- Carries a robot's motor drive (450 g) and its control board as one unit, so they can be fitted and wired on the bench.
- Datum: centre line and the front pair of M4 threads in the frame. The threads lie in two rails, 62.5 mm to each side, at 0 and 159 mm rearward. The rails reach from 50 to 75 mm out.
- Drive: four M4 screws from above, 80 mm across by 85 along, centred at 43.
- Board: 110 x 62 mm, four M3 screws 100 x 52 mm apart, centred at 133, its underside 10 mm above the rails' tops.
- Room: posts end 36 mm ahead of the datum, a battery tray starts at 174, and moving leads pass 120 mm out.
- Indoor, vibration from sills. 200 a year.

Both units bolt down flat and the rails give two long supports, so the tray is a plain plate: 170 x 179 x 2 mm in 5052 aluminium, laser-cut and tumbled, with no bends. It weighs about 160 g and spreads some of the drive's heat.

It reaches 10 mm beyond the rails on each side and ends 4 mm short of the battery tray. The free span between the rails is only 100 mm, so 2 mm is stiff enough for a 450 g drive.

Nobody can hold a nut under the tray once it lies on the rails. Four 5.4 mm holes therefore take clinch nuts for the drive, and four 4.2 mm holes take clinched standoffs for the board. The standoffs sit flush underneath, which matters because they lie at the rails' inner edges. The nuts stand 2 mm proud, in the free space between the rails.

Four 4.5 mm holes at the corners pass the M4 screws into the rails. The corners are rounded to 8 mm for the hands that lift it in.

The model, in FreeCAD:

```python
"""Electronics tray. y runs rearward, and the datum's front pair of threads lies at y = -201; z = 0 is the underside, on the rails."""

import FreeCAD as App
import Part
from FreeCAD import Vector

SKIN = 2  # thickness of the tray's sheet
CLEAR = {3: 3.4, 4: 4.5, 5: 5.5, 6: 6.6, 8: 9}
CLINCH_HOLE = 5.4
STANDOFF_HOLE = 4.2
RAIL_X = 62.5
E_TRAY_W, E_TRAY_ENDS, E_TRAY_SCREW_YS = 170, (-210, -31), (-201, -42)
DRIVE_Y = -158
DRIVE_PITCH = (80, 85)
CONTROL_AT = (0, -68)
CONTROL_HOLES = [(x, y) for x in (-50, 50) for y in (-26, 26)]
SIDES = (1, -1)


def grid(dx, dy, at=(0, 0)):
    """Four corners of a hole pattern."""
    return [(at[0] + i * dx / 2, at[1] + j * dy / 2) for i in SIDES for j in SIDES]


def holes(diameter, points):
    """Cutters for through holes in the sheet."""
    return [Part.makeCylinder(diameter / 2, SKIN + 2, Vector(x, y, -1)) for x, y in points]


CONTROL_POSTS = [(CONTROL_AT[0] + x, CONTROL_AT[1] + y) for x, y in CONTROL_HOLES]

tray = Part.makeBox(E_TRAY_W, E_TRAY_ENDS[1] - E_TRAY_ENDS[0], SKIN, Vector(-E_TRAY_W / 2, E_TRAY_ENDS[0], 0))
corners = [e for e in tray.Edges if abs(e.CenterOfMass.z - SKIN / 2) < 1e-6]
tray = tray.makeFillet(8, corners)

cutters = holes(CLEAR[4], [(s * RAIL_X, y) for s in SIDES for y in E_TRAY_SCREW_YS])
cutters += holes(CLINCH_HOLE, grid(*DRIVE_PITCH, (0, DRIVE_Y)))
cutters += holes(STANDOFF_HOLE, CONTROL_POSTS)
tray = tray.cut(cutters)

result = tray
Part.show(result)
```
